Air for a disinfectant fogger comes from a fan under a ledge of its polyethylene basin. Liquid slops beside that ledge when the robot brakes, and must not fall into the fan. Design what stands over the opening. Heights count from the ledge's top.

- The ledge is 3 mm thick, with a 56 mm round hole.
- The fan, 60 mm square with a 57 mm bore, hangs under it on four screws at 50 mm pitch. Their washers, 10 mm across, lie on the ledge.
- The tank's floor hangs 18 mm above the ledge.
- The air leaves the fogger later through a 36 mm bore; leave at least half of that area open here.
- The bath's overflow lies 2 mm below the ledge.
- The joint with the ledge must be watertight, against peroxide and hypochlorous acid.
- One for each robot, 200 a year.

Water comes from above and from the sides, so the part is a hood: a closed roof, with windows high in its wall. It is turned from HDPE, which can be spin-welded to the ledge for a tight joint, and the windows are milled.

The outside is 59 mm. The washers begin 35.4 − 5 = 30.4 mm from the centre, so this just clears them. A 55.8 mm spigot, 2.5 mm long, centres the hood in the hole without coming through.

It stands 16 mm high, 2 mm under the tank, with a 2 mm roof. The windows take the next 7 mm, so a 7 mm wall remains below them against slopping liquid. They open to both sides and leave two posts 32 mm wide to hold the roof.

Inside the 52 mm bore they give about 94 × 7 = 660 mm² of opening, nearly two thirds of the 1018 mm² of the 36 mm outlet.

The part in CadQuery (millimetres):

```python
"""Fan collar. Spin-welded into the basin's ledge: a hood that lets the fan's air out sideways, above the overflow."""

import cadquery as cq

WALL = 3  # the ledge's thickness
FAN_COLLAR, FAN_ROOF, FAN_WINDOW = (59, 16, 55.8, 52), 2, (16, 7)  # outside, height, spigot, bore; the windows: from the middle, high

outside, high, spigot, bore = FAN_COLLAR
under_roof = cq.Workplane("XY", origin=(0, 0, high - FAN_ROOF))
windows = (
    under_roof.rarray(1, 2 * FAN_WINDOW[0] + outside, 1, 2)
    .rect(outside, outside)
    .extrude(-FAN_WINDOW[1])
)

collar = (
    cq.Workplane("XY")
    .circle(outside / 2)
    .extrude(high)
    .faces("<Z")
    .workplane()
    .circle(spigot / 2)
    .extrude(WALL - 0.5)
    .cut(under_roof.circle(bore / 2).extrude(-(high + WALL)))
    .cut(windows)
)

result = collar
```
